This block carries a toy tank's eight barrels and tilts with them from level to 30°; from the tilt axis and the middle plane, barrels with 11 mm sockets, 8 mm deep, stand 21 mm apart in two rows, 5.5 mm above and 10.5 mm below the axis, seated 24 and 31 mm ahead. The turret has 5.2 mm saddles from 57 mm out on each side, with a rubber washer squeezed to 2 mm beside each, and stops the tilt at its front wall, 8 mm ahead and 17 to 22 mm below, and on ribs 25.5 mm behind and 21 mm below. Behind the lower barrel 10.5 mm to the left come an 8 mm tube, an 11 mm breech socket and three launcher screws, 8.8 mm beside and 7.3 mm above or below; trim covers the front around 56 mm out; a child may put 30 N on a muzzle 97 mm ahead; 50,000 a year.

A push of 30 N at 97 mm is 2.9 N m. Heels on two rearward arms take it on the turret's front, about 19.5 mm below the axis: 75 N a side. Each stub is 4.95 mm thick and loaded 3.45 mm from its arm, which gives 22 MPa, so ABS will do. The arms' tails run on to meet the rear ribs at 30°.

The block is a shell open to the rear, drawn along the barrels. Its walls are 1.5 mm, but the plate that carries the barrels is 2.4. Eight pegs fit the sockets; the lower four stand on 7 mm seats. Seven are hollow and blind. The eighth is bored for the tube, and behind it an 11 mm spigot centres the breech on the same line.

Wells for the three screws are tied by ribs to the plate and to the walls of two side pockets, so the launcher does not hang on the plate alone. The stubs lie across the draw. The mould reaches them through two tapered windows in the front, placed where the trim hides them. The two outer rings on top have dimples, 1 mm deep, that open upward and so lie across the draw too: the mould needs a slide from above, which also shapes the lugs.

The model, in CadQuery:

```python
"""Mantlet. The front is toward -y, the left toward +x; the tilt axis lies at y = -30, z = 137."""

import math
import cadquery as cq

WALL = 1.5
DRAFT = 1.0
CORNER_R = WALL / 2
ROOT_R = 0.4
CLEAR_D = 2.9
WELL_D = 5.8
PEG_HOLE = 2.6
SEAM_Z = 125
FRONT_Y = -38
PIVOT_Y, PIVOT_Z, PITCH_RANGE, STUB_D = -30, 137, 30, 5
ARM_X = 55
SILL_Z = 120
STOP_Y = -4.5
STOP_Z = 116
MANTLET_FACE, MANTLET_BACK, MANTLET_PLATE = -54, -42, 2.4
BARREL_PITCH = 21
UPPER_Z = 142.5
LOWER_Z = 126.5
LOWER_STEP = 7
SOCKET_D = 11
SOCKET_L = 8
BARRELS = [(BARREL_PITCH * (k - 1.5), MANTLET_FACE - step, z) for z, step in ((UPPER_Z, 0), (LOWER_Z, LOWER_STEP)) for k in range(4)]
BEAD_BORE = 7.4
BRACKET_X, BRACKET_PEGS = 56, [117, 130.5]
STUB_END, STUB_SILL, LOBE_TOP, STUB_LEAN = 59.9, 134.4, 141.9, 3
STUB_WINDOW = [(ARM_X - 2.4, STUB_SILL), (STUB_END + 0.1, STUB_SILL), (STUB_END + 0.1, 140), (ARM_X + 2, LOBE_TOP + 0.1), (ARM_X - 2.1, LOBE_TOP + 0.1),
               (ARM_X - 2.4, LOBE_TOP - 0.2)]  # at the stub; it widens to the front, and lies behind the trim
BORE_X, BORE_Z = BARREL_PITCH / 2, LOWER_Z
BREECH_Y = PIVOT_Y
BREECH_T = 1.6
MOUNT_SCREWS = [(BORE_X + 8.8 * u, BORE_Z + 7.3 * v) for u, v in ((-1, 1), (-1, -1), (1, -1))]
BEAD_STOP, BEAD_STOP_Y = (6.5, 1.5), -35.3  # the breech's O-ring (bore, cord), just behind the spigot
SPIGOT_D = 11
SPIGOT_END = BEAD_STOP_Y - BEAD_STOP[1] / 2 - 0.05
LINER_END = SPIGOT_END - 1.5
LINER_D = 8
# sketches in (y, z) rise along +x, those in (x, z) along -y
TOP, SIDE, FRONT = cq.Plane.named("XY"), cq.Plane.named("YZ"), cq.Plane.named("XZ")


def slope(degrees):
    return math.tan(math.radians(degrees))


def turned(point, degrees, about=(0, 0)):
    c, s, u, v = math.cos(math.radians(degrees)), math.sin(math.radians(degrees)), point[0] - about[0], point[1] - about[1]
    return about[0] + u * c - v * s, about[1] + u * s + v * c


def rect(u0, v0, u1, v1):
    return [(u0, v0), (u1, v0), (u1, v1), (u0, v1)]


def centred(u, v, wide, long):
    return rect(u - wide / 2, v - long / 2, u + wide / 2, v + long / 2)


def whole(half):
    """A symmetric outline from its half."""
    return half + [(-u, v) for u, v in reversed(half) if u]


def inset(outline, by):
    """The outline with every side moved inward."""
    sides = list(zip(outline, outline[1:] + outline[:1]))
    hand = math.copysign(1, sum(a[0] * b[1] - a[1] * b[0] for a, b in sides))
    normals = [(hand * (a[1] - b[1]) / math.dist(a, b), hand * (b[0] - a[0]) / math.dist(a, b)) for a, b in sides]
    mitres = [(m[0] + n[0], m[1] + n[1], 1 + m[0] * n[0] + m[1] * n[1]) for m, n in zip(normals[-1:] + normals, normals)]
    return [(u + by * du / k, v + by * dv / k) for (u, v), (du, dv, k) in zip(outline, mitres)]


def facet_loft(*rings):
    """A loft with flat faces through rings of corners."""
    walls = [[a[k - 1], a[k], b[k], b[k - 1]] for a, b in zip(rings, rings[1:]) for k in range(len(a))]
    faces = [cq.Face.makeFromWires(cq.Wire.makePolygon(corners, close=True)) for corners in (rings[0], rings[-1], *walls)]
    return cq.Solid.makeSolid(cq.Shell.makeShell(faces))


def tiers(outline, steps, plane=TOP):
    """The outline extruded through steps of (height, inset)."""
    return facet_loft(*[[plane.toWorldCoords((u, v, h)) for u, v in inset(outline, by)] for h, by in steps])


def prism(outline, start, end, draft=DRAFT, plane=TOP):
    """An extrusion that narrows toward its end."""
    return tiers(outline, [(start, 0), (end, abs(end - start) * slope(draft))], plane)


def slab(start, end):
    """Everything between two distances to the front."""
    return prism(rect(-80, 100, 80, 160), start, end, 0, FRONT)


def relief(outline, surface, height, bevel=0.3, sink=0.4):
    """A pad that rises straight up from a flat surface."""
    return tiers(outline, [(surface - sink, -bevel * sink / height), (surface + height, bevel)])


def cone(u, v, start, end, d_start, d_end, plane=TOP):
    foot = cq.Location(cq.Plane(plane.toWorldCoords((u, v, start)), plane.xDir, plane.zDir * math.copysign(1, end - start)))
    if d_start == d_end:
        return cq.Solid.makeCylinder(d_start / 2, abs(end - start)).moved(foot)
    return cq.Solid.makeCone(d_start / 2, d_end / 2, abs(end - start)).moved(foot)


def rod(u, v, start, end, d, plane=TOP):
    return cone(u, v, start, end, d, d, plane)


def post(u, v, root, tip, d, plane=TOP, draft=0.6):
    """A drafted boss or core pin, d across at its tip."""
    return cone(u, v, root, tip, d + 2 * abs(tip - root) * slope(draft), d, plane)


def both(*solids):
    """Features on the left, with their mirror images on the right."""
    return [*solids, *(s.mirror("YZ") for s in solids)]


def sharp_edges(shape, inside, where, least=25):
    """Where two faces meet at more than so many degrees: the inside corners, or the outside ones."""
    edges = []
    for edge in shape.Edges():
        middle = edge.positionAt(0.5)
        if not where(middle):
            continue
        faces = edge.ancestors(shape, "Face").Faces()
        if len(faces) == 2:
            one, other = (face.normalAt(middle) for face in faces)
            # a step out of one face and into the other stays in the material only at an inside corner
            if math.degrees(one.getAngle(other)) > least and shape.isInside(middle + (one - other) * 0.01) == inside:
                edges.append(edge)
    return edges


def round_corners(shape, radius, where):
    """Fillets the inside corners that the piece has so far."""
    return shape.fillet(radius, sharp_edges(shape, True, where))


def rounded(room, where):
    """A room with round edges, which leaves round corners in the shell that it is cut from."""
    solid = room.Solids()[0]
    return solid.fillet(CORNER_R, sharp_edges(solid, False, where)).Solids()[0]


MANTLET_OUTLINE = whole([(69.5, 114), (69.5, 139), (62, 146), (41, 146), (39, 148.6)])


def mantlet_body(wall):
    body = prism(inset(MANTLET_OUTLINE, wall), -MANTLET_BACK - wall, -MANTLET_FACE - wall, DRAFT, FRONT)
    return body.intersect(prism(inset(whole([(63, MANTLET_FACE - 0.5), (72, -44.5), (72, -30)]), wall), 100, 160, 0)).Solids()[0]


def stub_window():
    """The way from the front to the left stub."""
    reach = PIVOT_Y - MANTLET_FACE + 1
    return tiers(STUB_WINDOW, [(-PIVOT_Y, 0), (reach - PIVOT_Y, -reach * slope(STUB_LEAN))], FRONT)


face, inner, flange = -MANTLET_FACE, -MANTLET_FACE - MANTLET_PLATE, BREECH_T - BREECH_Y
pivot = (PIVOT_Y, PIVOT_Z)
tail = [turned((y, STOP_Z), PITCH_RANGE, pivot) for y in (STOP_Y - 2.5, STOP_Y + 3)]  # meets its stop at full tilt
heel = [(FRONT_Y + (SEAM_Z - z) * slope(DRAFT), z) for z in (115, SILL_Z + 0.6)]  # bears on the turret's front when level
arm = [(MANTLET_FACE + 1, 114.6), *heel, *tail, (tail[1][0] - 0.3, 137.5), (PIVOT_Y, LOBE_TOP), (PIVOT_Y - 3, PIVOT_Z + 4.3),
       (PIVOT_Y - 4.8, PIVOT_Z + 2.4), *[(y, STUB_SILL + (y - PIVOT_Y) * slope(STUB_LEAN)) for y in (PIVOT_Y - 5, MANTLET_FACE + 1)]]
taper = [(ARM_X - 1.1 + way * (1.1 - reach * slope(0.55)), PIVOT_Y + reach) for way, reach in ((-1, -25), (1, -25), (1, 40), (-1, 40))]
brace = prism([(42, -47), (50, -47), (50, -53), (53.5, -53), (53.5, -26), (52.6, -26)], 130, 135, 0).intersect(
    prism(rect(30, 130.6, 60, 132.6), face, 20, 0.6, FRONT)).Solids()[0]


def pocket(wall):
    return prism(inset(rect(42, 118, 49, 141), -wall), face + 1, face - 6 - wall, 2, FRONT)


behind_plate, at_sides = [rounded(room, lambda middle: middle.y < MANTLET_BACK)
                          for room in (mantlet_body(WALL).intersect(slab(30, inner)), mantlet_body(WALL))]
room = behind_plate.fuse(at_sides.cut(prism(rect(-41, 110, 41, 150), face, 0, 0, FRONT))).clean()
room = room.cut(*both(pocket(WALL))).clean()

# pegs for the barrels, the lower ones on seats
mantlet = mantlet_body(0).fuse(
    *[post(x, z, face - 0.5, -y + SOCKET_L, SOCKET_D - 0.25, FRONT, 0.5) for x, y, z in BARRELS],
    *[post(x, z, face - 0.5, -y, 13.6, FRONT) for x, y, z in BARRELS[4:]],
).clean()
mantlet = round_corners(mantlet, ROOT_R, lambda middle: abs(middle.x) < 39 and middle.y < MANTLET_FACE + 1)
mantlet = mantlet.cut(room).clean()

# the spigot for the breech and the wells for the launcher's screws, with ribs that tie them to the plate
ribs = [rect(min(x, end), z - 0.7, max(x, end), z + 0.7) for (x, z), end in zip(MOUNT_SCREWS, (-41, -41, 41))] + [centred(MOUNT_SCREWS[0][0], 139, 1.4, 10)]
ties = [[turned(p, math.degrees(math.atan2(z - BORE_Z, x - BORE_X)), (BORE_X, BORE_Z)) for p in centred(BORE_X + 6.5, BORE_Z, 5, 1.6)] for x, z in MOUNT_SCREWS]
mantlet = mantlet.fuse(
    post(BORE_X, BORE_Z, inner + 0.5, -SPIGOT_END, SPIGOT_D - 0.06, FRONT),
    *[prism(rib, inner + 0.5, 0.6 - MANTLET_BACK, 0.6, FRONT) for rib in ribs],
).clean()
mantlet = round_corners(mantlet, ROOT_R, lambda middle: abs(middle.x) < 40.9 and 117 < middle.z < 142)
mantlet = mantlet.fuse(
    *[post(x, z, inner + 0.5, flange, WELL_D + 2, FRONT) for x, z in MOUNT_SCREWS],
    *[prism(tie, inner + 0.5, 0.6 - MANTLET_BACK, 0.6, FRONT) for tie in ties],
).clean()

# lugs and rings on top, with the open slot between them; side pockets with their brows and fins
mantlet = mantlet.cut(*both(rounded(pocket(0), lambda middle: middle.y > MANTLET_FACE - 0.5))).clean()  # round inside
mantlet = mantlet.fuse(*both(
    relief(rect(10, -53, 28, -42.5), 148.4, 1.2, 0.6),
    post(19, -47.7, 149, 150.6, 7, draft=15),
    post(50, -47.5, 145.5, 147.2, 6, draft=15),
    prism([(39.7, 116), (41.7, 116), (41.7, 141.6), (50, 141.6), (50, 145.2), (39.7, 145.2)], face - 0.5, face + 6, 2, FRONT),
)).clean()
mantlet = mantlet.cut(prism(rect(-9, -52, 9, -40), 152, 145, 0), *both(post(50, -47.5, 148, 146.2, 3))).clean()
mantlet = mantlet.cut(*both(
    *[prism(rect(63.4, z - 0.3, 72, z + 0.3), face + 1, 40, 0, FRONT).cut(mantlet_body(0.3)) for z in (129, 138.4)]
)).clean()  # seams round the corners

# arms with their stubs
mantlet = mantlet.fuse(*both(
    prism(arm, 50, 60, 0, SIDE).intersect(prism(taper, 110, 150, 0)).Solids()[0],
    brace,
    rod(*pivot, ARM_X - 1, STUB_END, STUB_D - 0.05, SIDE),
)).clean()
mantlet = mantlet.cut(
    *[rounded(post(x, z, inner - 0.5, -y + SOCKET_L - WALL, 7.4, FRONT), lambda middle: middle.y < MANTLET_FACE)
      for x, y, z in BARRELS if (x, z) != (BORE_X, BORE_Z)],
    post(BORE_X, BORE_Z, 70, 6 - LINER_END, LINER_D + 0.04, FRONT, 0.52),
    rod(BORE_X, BORE_Z, 6 - LINER_END, -LINER_END, LINER_D + 0.04, FRONT),
    rod(BORE_X, BORE_Z, -LINER_END, -SPIGOT_END, BEAD_BORE, FRONT),
    *[s for x, z in MOUNT_SCREWS for s in (post(x, z, face + 0.01, flange + WALL, WELL_D - 0.6, FRONT), rod(x, z, flange, flange + WALL, CLEAR_D, FRONT))],
    *both(stub_window().intersect(slab(inner, face + 5)), *[rod(BRACKET_X + 2, z, inner, face + 1, PEG_HOLE, FRONT) for z in BRACKET_PEGS]),
).clean()

result = cq.Workplane(obj=mantlet)
```
